- Job: end fitting of a short vacuum bellows hose. It seals to a KF50 pipe end and carries the bellows. 4,000 a year.
- Datum: the seal face, with heights measured towards the bellows.
- Centering ring: lip 52 mm across and 2 mm long, in a standard recess 52.2 mm across and 2.5 mm deep. Its 55 x 5 mm O-ring seals on the face.
- Clamp (ISO 2861): needs a 75 mm flange, 3 mm rim, 15 degree back cone and a hub of 57 mm at most. It reaches 6.05 mm behind the face.
- Bellows: 316L, 0.15 mm wall, too thin to stay round alone. Its plain end is 49.3 mm outside and 49 mm inside, from 10.9 to 12.8 mm; the first fold starts there.
- The joint is permanent and helium tight, with no crevice towards the vacuum.
- Load: 348 N along the axis, and 1 bar from outside.
- Dry air, nitrogen or argon; baked at 150 °C.

The standard fixes the face, recess, rim and cone; the work is in the hub and its joint to a very thin tube.

I turn it from 304 heavy-wall tube, which welds to 316L and suits dry gas. The hub is 54 mm outside with a 50 mm bore. Its 2 mm wall takes a collet for the second chucking, when seal face, recess and bore are cut. The 348 N puts only about 1 MPa in that wall.

The hub ends at 12.8 mm, against the first fold. Inside its end a lip 49.35 mm across and 1.9 mm long keeps the tube round, with 0.05 mm of play. A 0.5 mm radius leads the tube in.

The lip stops at 10.9 mm, flush with the tube's edge, and stands 0.325 mm proud of the bore. A laser from the vacuum side melts it onto that edge, so no filler is needed and the lap opens to the air. The bead lies 8.4 mm beyond the recess floor, clear of the centering ring.

A 1.1 mm radius joins cone and hub. The rim's two edges, the recess mouth and the hub's outer edge are broken by 0.3 mm.

The model, in build123d:

```python
"""Flange. Seal face on z = 0, hub upward."""

from math import radians, tan
from build123d import *

FLANGE_D = 75
RIM = 3
CONE_ANGLE = 15
RECESS_D = 52.2
RECESS_DEPTH = 2.5
FLANGE_LENGTH = 12.8
BORE_D = 50
HUB_D = 54
HUB_FILLET = 1.1
EDGE_BREAK = 0.3
ROOT_D = 49  # inside: the bore of the tube that it is formed from
PLY = 0.15
CUFF = 1.9  # plain tube at each end, as long as the dies leave it in a root
CUFF_PLAY = 0.05
LIP_MOUTH = 0.5  # radius that leads the cuff in
CONE_TOP = RIM + (FLANGE_D - HUB_D) / 2 * tan(radians(CONE_ANGLE))
CUFF_D = ROOT_D + 2 * PLY
LIP_D = CUFF_D + CUFF_PLAY
WELD_Z = FLANGE_LENGTH - CUFF


def corners(sketch, *places):
    """The corners of a half section that lie at these (diameter, height) places."""
    return [sketch.vertices().sort_by_distance((d / 2, z, 0))[0] for d, z in places]


with BuildPart() as flange:
    with BuildSketch(Plane.XZ) as section:
        outline = [
            (BORE_D, RECESS_DEPTH), (RECESS_D, RECESS_DEPTH), (RECESS_D, 0),  # centering ring's recess
            (FLANGE_D, 0), (FLANGE_D, RIM), (HUB_D, CONE_TOP),  # seal face, rim and clamp cone
            (HUB_D, FLANGE_LENGTH), (LIP_D, FLANGE_LENGTH),  # hub
            (LIP_D, WELD_Z), (BORE_D, WELD_Z),  # weld lip
        ]
        Polygon(*[(d / 2, z) for d, z in outline], align=None)
        fillet(corners(section, (HUB_D, CONE_TOP)), HUB_FILLET)
        fillet(corners(section, (LIP_D, FLANGE_LENGTH)), LIP_MOUTH)
        fillet(corners(section, (FLANGE_D, RIM)), EDGE_BREAK)
        chamfer(corners(section, (FLANGE_D, 0), (RECESS_D, 0), (HUB_D, FLANGE_LENGTH)), EDGE_BREAK)
    revolve(axis=Axis.Z)

result = flange.part
```
